This is the vacuum shell of a scroll pump. Datum: centre of the front face, y up, z rearward; mm.
- Front: fixed scroll, sealed by an O-ring between diameters 114 and 119.4.
- Rear, z = 102: drive hub. Flush inside this face lies a loose steel ring, 121.9 × 3, sealed on its front by a 114 × 2 O-ring.
- Both ends: M5 screws at (±56, ±34); 5 mm dowels at (49, 43.5) and (−49, −43.5).
- Inside: a 102 plate and, behind it, a 100 bellows, circling at 2.5 radius; both enter from behind.
- Top: inlet flange, M22×1.5, 30 collar, O-ring 22 × 1.5; seat y = 68, z = 24.
- Side: G1/8 plug, O-ring 10 × 1.5; seat x = −61.5, z = 51.
- Below: base plate at y = −87; M5 at x = ±45.5, z = 24 and 92.
- Vacuum inside; cooling air outside, front to rear.
- 3,000 a year.

The shell must be gas-tight and join six neighbours, so I cast it in A356 by gravity, which gives dense metal, and machine only seats and holes.

The bore is 112 mm in front and narrows with the core's 1° draft to about 108.5 at the rear. The circling plate sweeps 107 and the bellows 105, so both clear. Air pressure would allow a much thinner wall; about 7.6 mm at the front gives the O-ring its land. The M5 screws lie 65.5 mm from the axis, outside the shell, so four lugs carry them and the dowels.

At the rear, a recess 122 × 3.05 takes the loose ring, with the O-ring's groove in its floor. The outside is drafted both ways from the inlet's axis, and its fins run along the air flow. The foot rails are 13 mm wide on 7.5 mm webs and freeze after them. The lugs, about 16 mm thick from bore to outside, and the inlet's boss, about 14 mm as cast, freeze later still, and pores there could leak. So the mould needs chills and risers at all three.

The model, in CadQuery:

```python
"""Frame."""

import math
import cadquery as cq

AXIS_Z = 97
DRAFT = 1


def corners(x, y):
    return [(x, y), (-x, y), (-x, -y), (x, -y)]


def slope(degrees):
    return math.tan(math.radians(degrees))


FACE_X = 83
BOLTS = corners(56, 34)
DOWELS = corners(49, 43.5)[::2]
DOWEL_PRESS = 4.98
DOWEL_IN = 7
MAIN_RING = 114
GLAND_W = 2.7
GLAND_H = 1.5
G18 = (9.728, 0.907, 10)
M22 = (22, 1.5, 22)
PORT_GLAND = 1.15
PORT_ROOM = 3.6
INLET_X = 107
INLET_SEAT = 68
RING_T = 3
RECESS_D = 122
RECESS_H = 3.05
FRAME_L, FRAME_R, FRAME_BORE, LUG_W, STOCK, FRAME_FACED = 102, 64, 112, 13, 1, 72
FRAME_FINS, FRAME_FIN_T = [(24, 70), (-24, 70), (0, -72), (22, -68), (-22, -68)], 6
RAIL_Y, RAIL_WEB, RAIL_W, RAIL_H, RAIL_L, BOSS_D = 52, 7.5, 13, 13, 109, 32
SIDE_X, SIDE_SEAT, SIDE_FLAT = 134, 61.5, 28
BASE_T = 3
FOOT_H = 7
BASE_SCREWS = [(x, y) for x in (107, 175) for y in (RAIL_Y - RAIL_W / 2, RAIL_W / 2 - RAIL_Y)]
FOOT_Y = FOOT_H + BASE_T - AXIS_Z
PARTING = INLET_X - FACE_X
RAIL_MID = RAIL_Y - RAIL_W / 2


def turned(profile):
    """A solid of revolution about z, from (diameter, z) points."""
    return (
        cq.Workplane("XZ")
        .polyline([(d / 2, z) for d, z in profile])
        .close()
        .revolve(360, (0, 0, 0), (0, 1, 0))
    )


def ring(inner, outer, z0, z1):
    return turned([(inner, z0), (outer, z0), (outer, z1), (inner, z1)])


def drilled(d, depth):
    """A drilled hole with its point, down from z = 0."""
    return turned([(0, 0), (d, 0), (d, -depth), (0, -depth - d / 2 * slope(20))])


def tapped(d, pitch, depth, spare=2):
    """A blind tapped hole, down from z = 0."""
    core = d - pitch
    return turned([(0, 0), (d, 0), (d, -depth), (core, -depth), (core, -depth - spare), (0, -depth - spare - core / 2 * slope(20))])


def port(thread, depth, floor):
    """A tapped port with a flat floor and a gland for its O-ring, down from z = 0."""
    d, pitch, bore = thread
    core = round(d - pitch, 1)
    return turned([(0, 0), (bore + PORT_ROOM, 0), (bore + PORT_ROOM, -PORT_GLAND), (d, -PORT_GLAND), (d, -depth), (core, -depth), (core, -floor), (0, -floor)])


def facing(tool, origin, normal):
    """The tool with its z = 0 at the origin and its z along the normal."""
    return tool.val().moved(cq.Location(cq.Plane(origin=origin, normal=normal)))


def inset(z):
    """How far the draft has drawn the walls in at height z."""
    return abs(z - PARTING) * slope(DRAFT)


def rounded(x, y, z, width, height):
    """A drafted rectangle's outline at height z, with 2 mm corners at the parting."""
    t = inset(z)
    wire = cq.Workplane("XY", origin=(x, y, z)).rect(width - 2 * t, height - 2 * t).val()
    return wire.fillet2D(2 - t, wire.Vertices())


def rail_outline(z):
    return rounded(RAIL_MID, FOOT_Y + RAIL_H / 2 - 1.5 * STOCK, z, RAIL_W, RAIL_H + 2)


def section_outline(z):
    """The barrel with its lugs, fins and webs at height z."""
    t = inset(z)
    plane = cq.Workplane("XY", origin=(0, 0, z))
    plate = plane.circle(FRAME_R - t).extrude(1)
    for (bx, by), (dx, dy) in zip(BOLTS, corners(*DOWELS[0])):
        length = math.hypot(bx - dx, by - dy) + LUG_W
        angle = math.degrees(math.atan2(by - dy, bx - dx))
        plate = plate.union(
            cq.Workplane("XY", origin=((bx + dx) / 2, (by + dy) / 2, z))
            .slot2D(length - 2 * t, LUG_W - 2 * t, angle)
            .extrude(1)
        )
    for x, tip in FRAME_FINS:
        plate = plate.union(
            cq.Workplane("XY", origin=(x, tip / 2, z))
            .slot2D(abs(tip) - 2 * t, FRAME_FIN_T - 2 * t, 90)
            .extrude(1)
        )
    for x in (-RAIL_MID, RAIL_MID):
        web = rounded(x, (FOOT_Y - 25) / 2, z, RAIL_WEB, -FOOT_Y - 35)
        plate = plate.union(cq.Workplane(obj=cq.Solid.extrudeLinear(web, [], cq.Vector(0, 0, 1))))

    def inside_corner(vertex):
        x, y, _ = vertex.toTuple()
        on_barrel = abs(math.hypot(x, y) - FRAME_R + t) < 0.01 and abs(y) > 1
        web_to_lug = abs(abs(x) - RAIL_MID - RAIL_WEB / 2 + t) < 0.01 and y > -60
        return on_barrel or web_to_lug

    wire = plate.faces("<Z").wires().val()
    return wire.fillet2D(2 + t, [v for v in wire.Vertices() if inside_corner(v)])


def drafted(outline, z):
    """A solid from the parting to height z, narrowing as it goes."""
    return cq.Workplane(obj=cq.Solid.makeLoft([outline(PARTING), outline(z)], True))


def frame_core():
    length = FRAME_L + 2 * STOCK
    return turned([(0, -STOCK), (FRAME_BORE, -STOCK), (FRAME_BORE - 2 * length * slope(DRAFT), length - STOCK), (0, length - STOCK)])


def frame_casting():
    """Drafted both ways from the plane through the inlet's axis."""
    casting = drafted(section_outline, FRAME_L + STOCK).union(drafted(section_outline, -STOCK))
    for end in (RAIL_L, -STOCK):
        rail = drafted(rail_outline, end)
        casting = casting.union(rail).union(rail.mirror("YZ"))
    boss = turned([(0, 0.6), (BOSS_D, 0), (BOSS_D, -20), (0, -20)])
    casting = casting.union(cq.Workplane(obj=facing(boss, (0, INLET_SEAT + STOCK, PARTING), (0, 1, 0))))
    return casting.cut(frame_core())


frame = frame_casting().intersect(
    cq.Workplane("XY", origin=(0, FOOT_Y, 0)).box(200, 200, 200, centered=(True, False, False))
)

rear = cq.Workplane("XY", origin=(0, 0, FRAME_L))
frame = frame.cut(rear.circle(FRAME_FACED).extrude(STOCK, combine=False))
frame = frame.cut(rear.circle(RECESS_D / 2).extrude(-RECESS_H, combine=False))
frame = frame.cut(ring(MAIN_RING, MAIN_RING + 2 * GLAND_W, FRAME_L - RING_T - GLAND_H, FRAME_L))

for z, normal in ((0, (0, 0, -1)), (FRAME_L, (0, 0, 1))):
    for x, y in BOLTS:
        frame = frame.cut(facing(tapped(5, 0.8, 14), (x, y, z), normal))
    for x, y in DOWELS:
        frame = frame.cut(facing(drilled(DOWEL_PRESS, DOWEL_IN + 1), (x, y, z), normal))

for x, y in BASE_SCREWS:
    frame = frame.cut(facing(tapped(5, 0.8, 9), (y, FOOT_Y, x - FACE_X), (0, -1, 0)))

inlet = (0, INLET_SEAT, INLET_X - FACE_X)
frame = frame.cut(cq.Workplane("XZ", origin=inlet).circle(BOSS_D / 2 + 1).extrude(-2 * STOCK))
frame = frame.cut(facing(port(M22, 19, 20), inlet, (0, 1, 0)))

side = (-SIDE_SEAT, 0, SIDE_X - FACE_X)
frame = frame.cut(cq.Workplane("YZ", origin=side).rect(40, SIDE_FLAT).extrude(-5))
frame = frame.cut(facing(port(G18, 11, 12), side, (-1, 0, 0)))

result = frame
```
